When a floor robot parks, a sprung pin in its dock presses on this piece from below and charges the battery with 0.6 A at 19 V. It sits under a 3 mm thick ABS floor, which has two slots, each 4.9 × 1.4 mm, centred 6.5 mm to either side of the contact point with their long sides parallel. On top, a push-on terminal for a 4.8 × 0.5 mm blade connects the lead; its mouth is 5.7 mm and its detent 8.7 mm above the floor's underside. The robot parks a few millimetres off centre, and the face meets dust and damp. The piece must go in by hand, without tools. Production needs 200,000 a year.

The terminal fixes the blade at 4.8 × 0.5 mm, so I stamp the whole piece from 0.5 mm brass. Brass conducts well, bends without cracking and suits a progressive die. Nickel plating protects the face.

The plate is 14 mm wide and 11 mm long, so the dock's pin may miss the centre by several millimetres. Two tabs bend up through the slots and end 12 mm above the plate. Both have the detent hole, so either takes the terminal and the piece can't be fitted the wrong way round.

Barbs 0.4 mm proud on each edge snap through the slots and rest on the floor's upper side, with 0.05 mm of play. They overlap the plastic by only 0.7 mm² in all, good for about 28 N, so the plate is supported while the terminal is pushed on.

The model, in OpenSCAD:

```openscad
// Charge contact.

$fn = 96;

WALL = 3.0;
SIDES = [-1, 1];
CONTACT_W = 14;
CONTACT_L = 14;
CONTACT_T = 0.5;
TAB_W = 4.8;
TAB_H = 12;
TAB_BARB = 0.4;
TAB_BARB_Z = WALL + 0.05;
TAB_BARB_L = 2;
DETENT_D = 1.5;
DETENT_Z = 8.7;

// A rectangle between its edges, with corner radius r.
module rect(x0, x1, y0, y1, r = 0) {
    if (r > 0)
        offset(r) offset(delta = -r) rect(x0, x1, y0, y1);
    else
        translate([x0, y0]) square([x1 - x0, y1 - y0]);
}

// A charging plate with two barbed tabs, about the middle of its upper face.
module contact() {
    r = CONTACT_T;
    difference() {
        union() {
            rotate([90, 0, 90])
                linear_extrude(TAB_W, center = true)
                    difference() {
                        rect(-CONTACT_L / 2, CONTACT_L / 2, -r, 2 * TAB_H, 2 * r);
                        rect(r - CONTACT_L / 2, CONTACT_L / 2 - r, 0, 2 * TAB_H - r, r);
                        rect(-CONTACT_L, CONTACT_L, TAB_H, 3 * TAB_H);
                    }
            translate([0, 0, -r])
                linear_extrude(r)
                    rect(-CONTACT_W / 2, CONTACT_W / 2, 1.5 - CONTACT_L / 2, CONTACT_L / 2 - 1.5);
            for (s = SIDES)
                translate([0, s * (CONTACT_L - r) / 2, 0])
                    rotate([90, 0, 0])
                        linear_extrude(r, center = true)
                            polygon([
                                [-TAB_W / 2 - TAB_BARB, TAB_BARB_Z],
                                [TAB_W / 2 + TAB_BARB, TAB_BARB_Z],
                                [TAB_W / 2, TAB_BARB_Z + TAB_BARB_L],
                                [-TAB_W / 2, TAB_BARB_Z + TAB_BARB_L]
                            ]);
        }
        // for the terminal's detent
        translate([0, -CONTACT_L, DETENT_Z])
            rotate([-90, 0, 0])
                cylinder(d = DETENT_D, h = 2 * CONTACT_L);
    }
}

contact();
```
